This is the finger-driven blade of a pair of office scissors, 500,000 a year. Take the pivot as origin, x toward the tips and z = 0 as the face toward the mating blade, which lies above and whose edge runs from (5.4, -6.6) to (92, 1.0) when closed. The edges must press together to the tips and overlap there. A rivet's 3 mm tenon is fixed tight in this blade at the origin, and its 4.05 mm shoulder seats on z = 0.

Behind x = -20 the blade is held in a polypropylene handle (yield about 33 MPa). There is room in its shank from y = 2 up to a line from (-15, 13) to (-44, 25), and in the loop's arm, about 6.3 mm wide and 10 high, from (-49, 7) to (-77, 1.5). Fingers push there, centred on x = -77, with up to 100 N toward -y. It is wiped damp and must not rust.

The blade must hold an edge and shrug off a damp cloth, so it is stainless 420, blanked from strip, hardened and ground to 1.8 mm. Its edge runs from (5.5, 6.4) to (91.7, 2.3), which is 1.3 mm past the mate's edge at the tip when closed. The bevel leaves a 60 degree edge. From x = 12 the free blade curves 0.5 mm toward its mate and twists 1 degree, so the edges press together.

In the shank the steel widens into a paddle with two 3 mm holes for the plastic to fill. The loop's arm is too weak in plastic alone: 2,500 N·mm on a 6.3 x 10 mm section gives 38 MPa. A spur therefore runs on to x = -76.4. About 3.2 mm wide, it sees at most 2,500/3.07 = 810 MPa, which hardened steel carries. The spur is slender for blanking, so its root has large radii. The tip corners are rounded by 0.8 and 4.8 mm.

The part in FreeCAD (millimetres):

```python
"""Lower blade."""

import math
import FreeCAD as App
import Part
from FreeCAD import Vector

BLADE_T = 1.8
TENON_D = 3
SET, SET_AT, TWIST = 0.5, 12, 1
EDGE_ANGLE = 60
TIP_X = 92
KEY_D = 3  # holes in the tangs, which the plastic fills
SPUR = [(-49, 5.3, 20), (-76, -0.3, 1.4), (-76.6, 2.7, 1.4), (-46.5, 9.1, 8)]
LOWER_TANG = [(-23, 4.6, 3), (-34, 3, 10), *SPUR, (-42, 13, 5), (-42.5, 23, 2), (-26, 15, 20), (-18, 9.6, 10)]
LOWER_EDGE, LOWER_RIDE = [(5.5, 6.4, 0), (91.7, 2.3, 0.8)], (-6, -8.3, 2)
LOWER = dict(
    outline=[*LOWER_EDGE, (91.5, -4, 4.8), (50, -6.8, 1500), LOWER_RIDE, (-15, 1.4, 10), *LOWER_TANG, (3.5, 8.3, 1)],
    side=-1, hole=TENON_D, keys=[(-29, 9.3), (-35.5, 11.5)])


def rounded(corners):
    """A closed outline through corners (x, y, radius)."""
    points = [Vector(x, y, 0) for x, y, _ in corners]
    edges, last = [], points[0]  # the first corner is sharp
    for i in range(1, len(points)):
        corner, radius = points[i], corners[i][2]
        back = (points[i - 1] - corner).normalize()
        on = (points[(i + 1) % len(points)] - corner).normalize()
        half = back.getAngle(on) / 2
        reach = radius / math.tan(half)
        start, end = corner + back * reach, corner + on * reach
        middle = corner + (back + on).normalize() * (radius / math.sin(half) - radius)
        edges.append(Part.makeLine(last, start))
        edges.append(Part.Arc(start, middle, end).toShape())
        last = end
    edges.append(Part.makeLine(last, points[0]))
    return Part.Wire(edges)


def cutting_edge(blade):
    """Its heel and its tip."""
    return [Vector(x, y, 0) for x, y, _ in blade["outline"][:2]]


def bow(blade):
    """The room between a blade's faces as it sits closed: flat up to SET_AT, then its arc, less what its mate bends back."""
    (heel, tip), side, sections = cutting_edge(blade), blade["side"], []
    for share in (k / 8 for k in range(9)):
        x = SET_AT + (TIP_X - SET_AT) * share
        lean = SET * share ** 2 - SET * share ** 1.5  # the free arc, less the bend of a tapered blade pressed at its tip
        edge = heel + (tip - heel) * ((x - heel.x) / (tip.x - heel.x)) - Vector(0, 0, side * lean)
        twist = math.radians(TWIST * share)
        across = Vector(0, side * math.cos(twist), side * math.sin(twist))
        thick = Vector(1, 0, 0).cross(across) * BLADE_T
        near, far = edge - across * (TIP_X / 2), edge + across * (TIP_X / 2)
        sections.append(Part.makePolygon([near, far, far + thick, near + thick, near]))
    flat = Part.Face(sections[0]).extrude(Vector(-TIP_X, 0, 0))
    return Part.makeLoft(sections, True).fuse(flat)


blade = LOWER

heel, tip = cutting_edge(blade)
along, run = (tip - heel).normalize(), BLADE_T / math.tan(math.radians(EDGE_ANGLE))

bottom = Vector(0, 0, -2 * BLADE_T)
plate = Part.Face(rounded(blade["outline"])).translated(bottom).extrude(Vector(0, 0, 4 * BLADE_T))
holes = [Part.makeCylinder(blade["hole"] / 2, 4 * BLADE_T, bottom)]
for x, y in blade["keys"]:
    holes.append(Part.makeCylinder(KEY_D / 2, 4 * BLADE_T, bottom + Vector(x, y, 0)))

up = Vector(0, 0, blade["side"])
inward = up.cross(along)
corners = [
    heel + inward * u + up * v
    for u, v in [(-run, -BLADE_T), (2 * run, 2 * BLADE_T), (-run, 2 * BLADE_T)]
]
bevel = Part.Face(Part.makePolygon(corners + corners[:1])).extrude(along * TIP_X)

result = plate.cut(holes).cut(bevel).common(bow(blade))
Part.show(result)
```
